A fork carries veneer sheets out over a pile and draws back at up to 1.5 m/s. This part joins the fork to its linear guide and drive belt. Datum: its centre, with x along the travel.

- Guide: four blocks centred at x ±125, y ±51, each with four M6 threads on a 35 mm square, 8 mm deep.
- Belt clamp, on the guide's side: eight M6 screws at x ±20 and ±65, y ±31.5.
- Fork bar, on the other side: 101.6 mm wide along x, with a 4.76 mm wall. Four M10 x 16 screws at x ±33, y ±110 come from inside the bar. Its wall has 14 mm holes at x ±20, y ±31.5, which clear the heads of the belt clamp's screws.
- Two stop blocks beside the bar: M8 screws at x ±122 and ±152, y 0. Their outer ends are at x ±167.
- Load: 28 kg, tipping along x with 170 N·m.
- 10 a year.

Everything bolts to one flat plate, so what matters is thread depth and weight. The M10 screws have 11.2 mm left after the bar's wall. A plate of 12.7 mm takes all of it. The tipping moment pulls two of them with 170 / 0.066 / 2 = 1290 N each, which is light for threads in 6061-T6.

Aluminium keeps the plate near 3 kg, where steel would add 6 kg to a mass that reverses with every sheet.

The plate is 334 mm long, so its ends are flush with the stop blocks, and 270 mm wide, which leaves 25 mm outside the bar's screws. Holes for the guide and belt clamp are 6.6 mm clearance, because their threads are in the neighbours; those for the stop blocks and the bar are tapped. At ten a year it is laser-cut and then tapped.

CAD program (FreeCAD, mm):

```python
"""Fork plate. x and y count from its centre; z = 0 is the face that the fork bar lies on."""

import FreeCAD as App
import Part
from FreeCAD import Vector


def grid(dx, dy, x=0, y=0):
    """The corners of a rectangle about x, y."""
    return [(x + i * dx / 2, y + j * dy / 2) for i in SIDES for j in SIDES]


def row(count, pitch, middle=0):
    return [middle + (k - (count - 1) / 2) * pitch for k in range(count)]


SIDES = (-1, 1)
T13 = 12.7
CLEAR = {5: 5.5, 6: 6.6, 8: 9, 10: 11, 12: 13.5, 14: 15.5, 16: 18}  # clearance holes by thread
RAIL_Y = 51
BLOCK_X = 125
BLOCK_HOLES = grid(35, 35)
STRIKER_L = 60
STRIKER_SCREWS = row(2, 30)
CARRIAGE_HALF = 167
STRIKER_X = row(2, 2 * CARRIAGE_HALF - STRIKER_L)
CARRIAGE_HOLES = [(x + dx, y + dy) for x, y in grid(2 * BLOCK_X, 2 * RAIL_Y) for dx, dy in BLOCK_HOLES]
STRIKER_HOLES = [(x + dx, 0) for x in STRIKER_X for dx in STRIKER_SCREWS]
ANCHOR_HOLES = grid(130, 63) + grid(40, 63)
FORK_BAR_HOLES = grid(66, 220)
outline = (2 * CARRIAGE_HALF, 270)
thickness = T13
holes = {CLEAR[6]: ANCHOR_HOLES + CARRIAGE_HOLES, 8: STRIKER_HOLES, 10: FORK_BAR_HOLES}
corner = 8

length, width = outline
blank = Part.makeBox(length, width, thickness, Vector(-length / 2, -width / 2, 0))
blank = blank.makeFillet(corner, [e for e in blank.Edges if e.BoundBox.ZLength > thickness / 2])
flat = blank.cut([
    Part.makeCylinder(d / 2, thickness, Vector(x, y, 0))
    for d, centres in holes.items()
    for x, y in centres
])

result = flat
Part.show(result)
```
